In a pallet-lifting robot, a planetary reducer turns a crank gear through this pinion. The reducer's shaft may carry torque but no side load. Lengths are from the reducer's face.

- Shaft: 25 mm, shoulder at 5.5 mm, tip at 66.5 mm, with a key 8 x 7 x 56 mm and an M8 thread in its end for a washer.
- Torque: 230 N m both ways, at 30 rpm, some hundred times a day.
- Crank gear: module 3, 42 teeth, 20° pressure angle, from 22 to 52 mm; its axis is 90 mm away.
- Two ball bearings, 40 x 62 x 12 mm, are held in the frame at 5.5 to 17.5 and 55 to 67 mm.
- Grease, indoors.

300 a year.

An axis distance of 90 mm at module 3 leaves 18 teeth. They carry 230/0.027 = 8.5 kN, and about 9.1 kN with the separating force. To keep that off the reducer, the pinion is a sleeve that runs in the two bearings itself. The teeth lie nearly midway, so each bearing takes about 4.5 kN.

The sleeve runs from 5.5 to 67 mm, with ground 40 mm journals at both ends and a 45 mm collar between, whose shoulders locate the bearings. The teeth are 32 mm long, 1 mm more than the gear at each side.

The keyway runs right through, so it can be broached. The key's straight 48 mm, 3 mm deep in the pinion, see 18.4 kN: 128 MPa. Between keyway and tooth root about 7 mm of metal remain.

42CrMo4 is turned and hobbed. Its teeth are then induction hardened, since their roots see about 3.2 x 8,500 / (30 x 3) = 300 MPa, and bore and journals are ground.

The part in CadQuery (millimetres):

```python
"""Lift pinion. A sleeve that runs in two bearings of its own, so that the reducer's shaft brings only torque; z = 0 is the reducer's face."""

import math
import cadquery as cq

TIGHT = 0.02  # overlap of a bearing and its seat
BACKLASH = 0.15
LIFT_MODULE = 3
LIFT_TEETH = (18, 42)
GEAR_X = 122
GEAR_W = 30
CHEEK_X = 100
PINION_BEARING = (40, 62, 12)
PINION_BEARINGS = (5.5, 55)


def polar(r, angle):
    return r * math.cos(math.radians(angle)), r * math.sin(math.radians(angle))


def gear_outline(plane, module, teeth):
    """Involute teeth of 20 degrees, one of them on +x; the root lies inside the base circle."""
    pitch = module * teeth / 2
    base, tip, root = pitch * math.cos(math.radians(20)), pitch + module, pitch - 1.25 * module

    def involute(r):
        a = math.acos(min(base / r, 1))
        return math.degrees(math.tan(a) - a)

    def half(r):
        return math.degrees((math.pi * module - 2 * BACKLASH) / 4 / pitch) + involute(pitch) - involute(r)

    radii = [base + (tip - base) * f for f in (0, 0.08, 0.25, 0.5, 0.75, 1)]
    step = 360 / teeth
    outline = plane.moveTo(*polar(root, -half(base)))
    for k in range(teeth):
        mid = k * step
        outline = (
            outline.lineTo(*polar(base, mid - half(base)))
            .spline([polar(r, mid - half(r)) for r in radii[1:]], includeCurrent=True)
            .threePointArc(polar(tip, mid), polar(tip, mid + half(tip)))
            .spline([polar(r, mid + half(r)) for r in radii[-2::-1]], includeCurrent=True)
            .lineTo(*polar(root, mid + half(base)))
            .threePointArc(polar(root, mid + step / 2), polar(root, mid + step - half(base)))
        )
    return outline.close()


LIFT_SHAFT_D = 25
PINION_COLLAR = 45
LIFT_TEETH_Z, SLEEVE_END = GEAR_X - 1 - CHEEK_X, PINION_BEARINGS[1] + PINION_BEARING[2]

(first, second), w, journal = PINION_BEARINGS, PINION_BEARING[2], PINION_BEARING[0] + TIGHT
sleeve = (
    cq.Workplane("XZ")
    .polyline([
        (0, first), (journal / 2 - 0.5, first), (journal / 2, first + 0.5), (journal / 2, first + w),
        (PINION_COLLAR / 2, first + w), (PINION_COLLAR / 2, second), (journal / 2, second),
        (journal / 2, SLEEVE_END - 0.5), (journal / 2 - 0.5, SLEEVE_END), (0, SLEEVE_END),
    ])
    .close()
    .revolve(360, (0, 0, 0), (0, 1, 0))
)
teeth = gear_outline(cq.Workplane("XY", origin=(0, 0, LIFT_TEETH_Z)), LIFT_MODULE, LIFT_TEETH[0]).extrude(GEAR_W + 2)

# DIN 6885 keyway through the hub, toward +x
keyway = cq.Workplane("XY").box(LIFT_SHAFT_D / 2 + 3.3, 8, 2 * SLEEVE_END, centered=(False, True, True))

pinion = (
    sleeve.union(teeth)
    .faces(">Z").workplane(origin=(0, 0, 0)).hole(LIFT_SHAFT_D)
    .faces("<Z or >Z").edges(cq.selectors.RadiusNthSelector(0)).chamfer(0.5)
    .cut(keyway)
)

result = pinion
```
